The rear skin of a robot's column is screwed only at its foot, and its upper edge needs to be kept in line with the cap above. Skin and cap both have an inside radius of 161 mm, with a 1 mm seam between them; the skin spans 194 degrees. Measured up from the cap's lower edge, a top plate of 158.9 mm radius lies inside the cap from 28.4 to 36.3 mm, and slots in the cap begin at 50 mm. A shutter turns inside, its screw heads reaching 158.3 mm. The cap is lifted off for service. Only a wiping hand loads the joint. We make 20 robots a year.

I give the skin a tongue that slips up between top plate and cap, so the cap can still be lifted straight off. That gap is only 2.1 mm wide, which calls for thin sheet: 0.91 mm aluminium, laser-cut and rolled.

The tongue is bonded inside the skin with 0.6 mm foam tape, so its outside radius is 160.4 mm. The tape's thickness becomes the play to the cap, and nearly as much is left to the plate. The shutter's screw heads pass with 1.2 mm to spare.

It is 50 mm high: 14 mm for the bond, 1 mm across the seam and 35 mm inside the cap. That reaches 6.6 mm past the plate's lower face and stays below the slots. It spans 192 degrees, 1 degree short of the skin at each end. It is painted black, so the seam shows as a dark line.

The part in CadQuery (millimetres):

```python
"""Lap strip. The rear skin's tongue, caught between top plate and cap.

z = 0 is the strip's lower edge, 15 mm below the cap's lower edge.
"""

import cadquery as cq

FOIL = 0.91
SKIN = 1.52
COLUMN_R = 162.5
WINDOW_HALF = 83
FOOT_R = COLUMN_R - SKIN
LAP_TAPE = 0.6
LAP_H = 50
LAP_R = FOOT_R - LAP_TAPE


def sector(r, t, z0, z1, first, last):
    """A rolled wall between two bearings, counted from -y."""
    return (
        cq.Workplane("XZ")
        .moveTo(r - t, z0)
        .rect(t, z1 - z0, centered=False)
        .revolve(last - first, (0, 0, 0), (0, 1, 0))
        .rotate((0, 0, 0), (0, 0, 1), first - 90)
    )


strip = sector(LAP_R, FOIL, 0, LAP_H, WINDOW_HALF + 1, 359 - WINDOW_HALF)

result = strip
```
